- A gas spring on a robot's arm is held at each end by a stepped pin in a fork. This part stops the pin from turning and from sliding out.
- Datum: the pin's axis, on the fork's outer face. The pin's head is 36 mm across and flush with that face.
- The pin has two M5 threads at x = 0, y = ±11.
- The fork has three M5 threads, at x = 0, y = ±33 and at x = 30, y = 0.
- At one of the two forks, another plate lies on the same face from x = -22 outward.
- The spring's eye turns on its own roller bearing, so only a few newton metres of friction reach the pin.
- 300 a year, for both forks of 150 robots.

The forces are small. At 5 N m, two screws 22 mm apart carry about 230 N each. A flat plate over the joint between pin and fork does both jobs: it covers the head, so the pin can't come out, and it is screwed to both, so the pin can't turn.

I cut it from 6 mm S235 by laser, with five 5.5 mm holes and no bend. The outline is a half round of 42 mm about the axis, which leaves some 6 mm of metal outside the outer holes. On the side of the neighbouring plate it is cut off straight at 19 mm, leaving a 3 mm gap. Only one fork needs that flat, but with it a single part serves both.

The part in CadQuery (millimetres):

```python
"""Keeper."""

import cadquery as cq

CLEARANCE = {3: 3.4, 4: 4.5, 5: 5.5, 6: 6.6, 8: 9, 10: 11, 12: 13.5, 16: 17.5, 20: 22}
KEEPER_R = 42
KEEPER_T = 6

KEEPER_SCREWS, KEEPER_PIN_SCREWS = [(0, -33), (0, 33), (30, 0)], [(0, -11), (0, 11)]

result = (
    cq.Workplane("XY")
    .moveTo((KEEPER_R - 19) / 2, 0)
    .rect(KEEPER_R + 19, 2 * KEEPER_R)
    .extrude(KEEPER_T)
    .edges("|Z and <X")
    .fillet(2)
    .edges("|Z and >X")
    .fillet(KEEPER_R - 1)
    .faces(">Z")
    .workplane(origin=(0, 0, 0))
    .pushPoints(KEEPER_SCREWS + KEEPER_PIN_SCREWS)
    .hole(CLEARANCE[5])
)
```
